A robot's hand closes on the handle of a manual pipette with two soft rubber strips, each 10 mm wide, 53 mm high and 6 mm thick. This part carries one strip on a clamp lever. Measure x forward from the lever's pivot and z from the lever's middle. The lever offers a flat face 9.8 mm high that ends at x 22, with M2.5 threads at x 12 and 18.5, z 0. The strip must cover x 25 to 35 and z -17 to 36. The hand's deck stands in the way up to x 7, between z 5 and 11, and doesn't move with the lever, which turns up to 7.8° about its pivot to close. The lever's flat face looks inward and lies 1.5 mm outward of the pivot's axis. The strip presses with 80 N, spread over its height, and should stay straight so that the squeeze is even. The same part must fit left and right. The robot is used on a dry laboratory bench, and 300 pieces a year are wanted.

A flat plate is enough, and it fits both sides. I cut it from stainless 304, 2.5 mm thick, tumble it and need no bends. Stainless is stiff for its thickness and needs no paint under the bonded strip.

The plate covers x 7.5 to 35 and z -17 to 36. Its rear edge thus stands 0.5 mm clear of the deck with the jaws open, and still 0.3 mm when the lever has turned its full 7.8°. Its front gives the strip its full bonding face.

Above the lever, 31 mm of plate stands free. The strip loads it with 80 / 53 = 1.5 N/mm. At the lever's edge this makes about 730 N mm. The lever backs the plate only from x 7.5 to 22, so I count 14.5 x 2.5² / 6 = 15 mm³, which gives 48 MPa, and the free end bends about 0.05 mm. The strip's middle also stands 8 mm ahead of the lever: 80 x 8 = 640 N mm on the lever's height alone, 9.8 x 2.5² / 6 = 10 mm³, makes 63 MPa. Stainless 304 yields at about 205 MPa. Against 6 mm of rubber a bend of 0.05 mm is nothing, so the squeeze stays even.

Two 2.9 mm holes take the screws, and the corners are rounded to 2 mm.

CAD program (CadQuery, mm):

```python
"""Jaw."""

import cadquery as cq

CLEARANCE = {2: 2.2, 2.5: 2.9, 3: 3.4, 4: 4.5, 5: 5.5, 6: 6.6}
JAW_SCREWS = (12, 18.5)
JAW_X = (7.5, 35)
JAW_Z = (-17, 36)
JAW_T = 2.5
JAW_Y = 1.5

jaw = (
    cq.Workplane("XZ", origin=(0, JAW_Y, 0))
    .center(sum(JAW_X) / 2, sum(JAW_Z) / 2)
    .rect(JAW_X[1] - JAW_X[0], JAW_Z[1] - JAW_Z[0])
    .extrude(JAW_T)
    .edges("|Y")
    .fillet(2)
    .faces("<Y")
    .workplane(origin=(0, 0, 0))
    .pushPoints([(x, 0) for x in JAW_SCREWS])
    .hole(CLEARANCE[2.5])
)

result = jaw
```
